A small camera stands in the right-hand bay of a low housing at the back of a dispensing machine and watches drops fall in front of it. Design the wall that closes this bay at the front and at the right.

Measure from the housing's front right lower corner: left, rearward and up. The bay stands on a flat plate, and a lid lies 44.0 above it. The neighbouring housing's wall comes at 64 to the left, but its front corner is bevelled by 13 each way, so at the very front it stands at 77. The cabinet's rear panel comes at 180.5 to the rear. Two pillars inside the right side have M4 threads facing right, 37 and 157 to the rear and 22 up. The camera's lens barrel, 18 in diameter, pokes out through the front 40 to the left and 21.9 up, tilted 3 degrees upward. It must not be touched, since that would shift the picture. No load but a hand. 40 a year.

One bend is enough. The wall is an L of 1.52 mm 5052 sheet, 74.5 along the front and 178 along the side, laser-cut and powder coated all over.

It is cut 43.7 high and all but fills the 43.96 between plate and lid, so those two cover its edges. The coat adds about 0.15 to its height, and on a blank of 43.96 the lid would ride on the wall instead of the pillars. Coated, this one stands 43.85 high and leaves 0.1 under the lid.

The front leg reaches past the neighbouring wall's side and ends 0.7 from its bevel, which closes the bay at the front and lets the two housings go on independently. A leg of 63.5, which stops 0.5 short of that wall's side, would leave a slot 8.5 wide beside the bevel. At the rear the side leg ends 2.5 before the cabinet's panel.

Both screws go into the pillars on the right. The front leg has none. At 63.5 long only the bend would hold it, and a hand's 30 N at its free end would push it in by about 7 and shift the lens hole by about 1, onto the barrel. At 74.5 long it needs no screw, because it comes to rest on the neighbour's bevel after 1.0. That is a seventh of the way, so the hole shifts by only about 1 / 7 = 0.1.

The lens hole is 20 in diameter. Around an 18 mm barrel that leaves 1 mm, and the 3 degree tilt uses less than 0.1 of it across the sheet's thickness, so a plain round hole serves and the barrel stays free.

CAD program (build123d, mm):

```python
"""Camera wall.

x runs right, y to the rear and z up from the plate; the housing's front right lower corner lies at (190, 288, 0).
"""

import math
from typing import NamedTuple
from build123d import *

LEFT = (-1, 0, 0)
REAR = (0, 1, 0)
SHEET = 1.52
PLATE_S = 3.04
DATUM = 130
HOUSING_XS = (-190, 126, 190)
HOUSING_YS = (288, 466)
HOUSING_TOP = 177
HOUSING_WALL_H = HOUSING_TOP - PLATE_S - DATUM
BLANK_H = 43.7  # the coat adds 0.15, and the lid must lie on the pillars
FRONT_L = 74.5  # it ends 0.7 from the bevel of the neighbouring housing's wall
PILLAR_YS = (325, 445)
STATION_X = 150
LENS_D = 18
CUP_Y = 200
AIM_Z = 156.5
CAMERA_TILT = 3
CLEARANCE = {2: 2.4, 2.5: 2.9, 3: 3.4, 4: 4.5, 5: 5.5, 6: 6.6}
COUNTERBORE = {2: 4.4, 2.5: 5, 3: 6, 4: 7.5}


class Holes(NamedTuple):
    """Like holes that start at spots and run one way."""

    spots: list
    along: tuple
    d: float
    depth: float
    through: bool = True
    tap: float = 0
    pitch: float = 0
    thread: float = 0
    ream: bool = False
    sink: float = 0
    seat: float = 0
    seat_depth: float = 0


def clearance(spots, along, size, thick, seat_depth=0):
    return Holes(spots, along, CLEARANCE[size], thick, seat=COUNTERBORE[size] if seat_depth else 0, seat_depth=seat_depth)


def drill(table):
    """Cuts a table of holes into the part that is being built."""
    for h in table.values():
        r = (h.tap or h.d) / 2
        rim = [(h.seat / 2, 0), (h.seat / 2, h.seat_depth), (r, h.seat_depth)] if h.seat else [(h.sink / 2, 0), (r, h.sink / 2 - r)] if h.sink else [(r, 0)]
        wall = [(r, h.thread), (h.d / 2, h.thread), (h.d / 2, h.depth)] if h.tap and h.thread < h.depth else [(r, h.depth)]
        point = (0, h.depth + (0 if h.through else 0.3 * h.d))
        tool = Solid.revolve(Face(Wire.make_polygon([(a, 0, b) for a, b in [(0, 0), *rim, *wall, point]])), 360, Axis.Z)
        with Locations(*[Plane(spot, z_dir=h.along) for spot in h.spots]):
            add(tool, mode=Mode.SUBTRACT)


def grid(xs, ys, zs):
    """Every point with one of these x, y and z."""
    xs, ys, zs = (v if isinstance(v, (tuple, list)) else [v] for v in (xs, ys, zs))
    return [(x, y, z) for x in xs for y in ys for z in zs]


def corners(sketch, points):
    """The sketch's vertices that lie nearest to these points."""
    return [sketch.vertices().sort_by_distance((*p, 0))[0] for p in points]


def outline(*points):
    """A polygon of points (x, y) or (x, y, corner radius)."""
    with BuildSketch() as sketch:
        Polygon(*[p[:2] for p in points], align=None)
        for r in sorted({p[2] for p in points if len(p) > 2}):
            fillet(corners(sketch, [p[:2] for p in points if p[2:] == (r,)]), r)
    return sketch.sketch


def bent_section(points, t, r):
    """The section of a bent sheet that lies to the left of a line through the points; r is the inside radius."""
    line = [Vector(p) for p in points]
    left = [Vector(a.Y - b.Y, b.X - a.X).normalized() for a, b in zip(line, line[1:])]
    near, far = [points[0]], [tuple(line[0] + left[0] * t)[:2]]
    for p, m, n in zip(line[1:], left, left[1:]):
        q, radii = p + (m + n) * (t / (1 + m.dot(n))), (r + t, r) if m.cross(n).Z > 0 else (r, r + t)
        near.append((p.X, p.Y, radii[0]))
        far.append((q.X, q.Y, radii[1]))
    return outline(*near, points[-1], tuple(line[-1] + left[-1] * t)[:2], *far[::-1])


def sight_line(y):
    """The point of the drop camera's axis at this depth."""
    return Vector(STATION_X, y, AIM_Z + (CUP_Y - y) * math.tan(math.radians(CAMERA_TILT)))


CAMERA_WALL_HOLES = {
    "right": clearance(grid(HOUSING_XS[2], PILLAR_YS, HOUSING_WALL_H / 2), LEFT, 4, SHEET),
    "lens": Holes([(STATION_X, HOUSING_YS[0], sight_line(HOUSING_YS[0]).Z - DATUM)], REAR, LENS_D + 2, SHEET),
}
holes = CAMERA_WALL_HOLES

(_, _, right), (front, rear) = HOUSING_XS, HOUSING_YS
with BuildPart() as wall:
    extrude(bent_section([(right - FRONT_L, front), (right, front), (right, rear)], SHEET, SHEET), BLANK_H)
    drill(holes)

result = wall.part
```
